- 100 gantries a year.
- It gives the thread for the screws that hold a ball rail to the floor of an aluminium beam 1,350 mm long.
- The beam has a T-slot under the rail, open at both ends: mouth 5.8 mm wide through a 3 mm lip, cavity 13.4 mm wide and 5.6 mm deep.
- The rail has 23 holes at 60 mm pitch, the first 15 mm from the beam's end. M5 screws reach 5 mm below the lip.
- End blocks close both ends of the beam later; nothing may stand out there.
- The rail is 20 mm wide with 0.7 mm chamfers. Its carriage rolls it with up to 125 N m, and at least three screws lie under the carriage.
- Once the rail lies in place, the slot can't be reached from above.

Twenty-three loose nuts would have to be lined up blind under the rail. A single strip, drilled and tapped at the rail's own pitch, brings every thread into place once the first screw has caught.

Roll tips the rail about its foot, 9.3 mm from the screws: 125 / 0.0093 = 13 kN, or about 4.5 kN on each of three screws. With only 5 mm of thread I want steel, not aluminium. S235 flat bar of 12.7 × 5 mm fits the cavity with 0.7 mm of play across and 0.6 mm in height, so it slides in over the full length. It bears about 3 mm under each lip, and its thickness uses all of the screw's reach.

The bar is sawn to 1,342 mm, 4 mm short at each end, and zinc plated against rust.

The part in build123d (millimetres):

```python
"""Base nut strip."""

from build123d import *

BASE_L = 1350
RAIL_PITCH = 60
RAIL_GAP = 4
STRIP_W, STRIP_T = 12.7, 5
DOWN = (Align.CENTER, Align.CENTER, Align.MAX)


def rail_holes(length):
    count = int(length // RAIL_PITCH) + 1
    return [length / 2 + (k - (count - 1) / 2) * RAIL_PITCH for k in range(count)]


length = BASE_L

with BuildPart() as strip:
    with Locations((0, length / 2)):
        Box(STRIP_W, length - 2 * RAIL_GAP, STRIP_T, align=DOWN)
    with Locations(*[(0, y) for y in rail_holes(length)]):
        Hole(5 / 2)

result = strip.part
```
